Laboratory blocks sit on this part and take their temperature from it, between -10 and 100 °C.

Requirements, measured from the middle of the working face:

1. The working face is flat, 120 x 73.5 mm, and takes 80 N when a block is pressed on. It is wiped with water and ethanol.
2. Two Peltier modules, 40 x 40 mm, heat or cool it from below at x ±24. Their tops lie 9.5 mm under the face, and they must not wander as the machine shakes.
3. Four shoulder screws at (±24, ±25) clamp the stack from below with 420 N each. Their threads are M4 x 6, and nothing may break through the face. The plate is earthed through these screws.
4. A plastic frame surrounds it with a 0.25 mm gap, to be sealed by an O-ring of 2 mm cord.
5. A sensor (3 x 12 x 2 mm) at the middle and a thermal cut-out (20 x 7.5 x 3.8 mm) at y 25.7 are bonded underneath.

Volume: 3,000 a year.

The modules cover only 3,200 of the 8,820 mm² face, so the plate has to spread their heat sideways. That asks for solid aluminium, 10 mm thick. 6061 mills cleanly and takes a hard anodised skin against wear and wiping. That skin insulates, so the four threads are plugged while it grows: their bare metal earths the plate through the screws.

Nests of 40.4 mm, 0.5 mm deep, hold the modules in place; round reliefs at their corners let a cutter make them for square modules. Two more pockets, 2 mm deep, bring sensor and cut-out into the metal. They give 1 mm of play all round, except at the cut-out's inner edge: there it would bring the pocket to y 20.95 and leave a sliver only 0.15 mm thin beside the two nearest reliefs, which could break off and get under a module. So the pocket's inner edge lies at y 21.45; that leaves 0.65 mm of metal, and the cut-out still has 0.5 mm of play there.

The screw holes are threaded 7.1 mm deep. With the drill's point they reach 9.2 mm, so 0.8 mm of face stays closed.

The groove round the edge is 2.6 mm wide and 1.3 mm deep. With the 0.25 mm gap, the 2 mm cord is squeezed by 0.45 mm, or 22%. Underside, outline and groove are cut in the first set-up, the working face in the second.

The part in OpenSCAD (millimetres):

```openscad
// Thermal plate. The origin is the middle of its underside; the working face lies at z = 10.

$fn = 96;
eps = 0.01;

PLATE = [120, 73.5];
PLATE_R = 3;
PLATE_T = 10;
PELTIER = 40;
PELTIER_X = 24;
NEST = PELTIER + 0.4;
NEST_DEPTH = 0.5;
RELIEF = 4;
STACK_SCREWS = [for (x = [-PELTIER_X, PELTIER_X], y = [-25, 25]) [x, y]];
SENSOR = [3, 12];
CUTOUT = [20, 7.5];
CUTOUT_Y = 25.7;
CUTOUT_TRIM = 0.5;  // off the inner edge of the cut-out's bed, so that 0.65 of metal stays beside the nests' reliefs
POCKET = 2;
GROOVE_Z = 6;
GROOVE_W = 2.6;
GROOVE_DEPTH = 1.3;
PITCH = [[3, 0.5], [4, 0.7], [5, 0.8], [6, 1]];
STACK_THREAD = 7.1;

module rounded_rectangle(size, r) {
    offset(r = r)
        square([size[0] - 2 * r, size[1] - 2 * r], center = true);
}

// A blind thread from z = 0 down, with the drilled hole 1.6 pitches deeper and the drill's point.
module tapped(d, depth) {
    pitch = lookup(d, PITCH);
    core = (d - pitch) / 2;
    end = depth + 1.6 * pitch;
    rotate_extrude()
        polygon([
            [0, eps],
            [0, -end - core * tan(31)],
            [core, -end],
            [core, -depth],
            [d / 2, -depth],
            [d / 2, eps]
        ]);
}

module groove() {
    translate([0, 0, GROOVE_Z - GROOVE_W / 2])
        linear_extrude(GROOVE_W)
            difference() {
                square([PLATE[0] + 2, PLATE[1] + 2], center = true);
                rounded_rectangle(
                    [for (size = PLATE) size - 2 * GROOVE_DEPTH],
                    PLATE_R - GROOVE_DEPTH
                );
            }
}

module nest() {
    corner = (NEST - 0.7 * RELIEF) / 2;
    translate([0, 0, -eps])
        linear_extrude(NEST_DEPTH + eps) {
            square(NEST, center = true);
            for (x = [-corner, corner], y = [-corner, corner])
                translate([x, y])
                    circle(RELIEF / 2);
        }
}

module bed(size) {
    translate([0, 0, -eps])
        linear_extrude(POCKET + eps)
            rounded_rectangle([size[0] + 2, size[1] + 2], RELIEF / 2 + 0.1);
}

difference() {
    linear_extrude(PLATE_T)
        rounded_rectangle(PLATE, PLATE_R);

    groove();

    // nests that place the modules
    for (x = [-PELTIER_X, PELTIER_X])
        translate([x, 0, 0])
            nest();

    // beds of sensor and cut-out
    bed(SENSOR);
    translate([0, CUTOUT_Y + CUTOUT_TRIM / 2, 0])
        bed([CUTOUT[0], CUTOUT[1] - CUTOUT_TRIM]);

    for (p = STACK_SCREWS)
        translate([p[0], p[1], 0])
            rotate([180, 0, 0])
                tapped(4, STACK_THREAD);
}
```
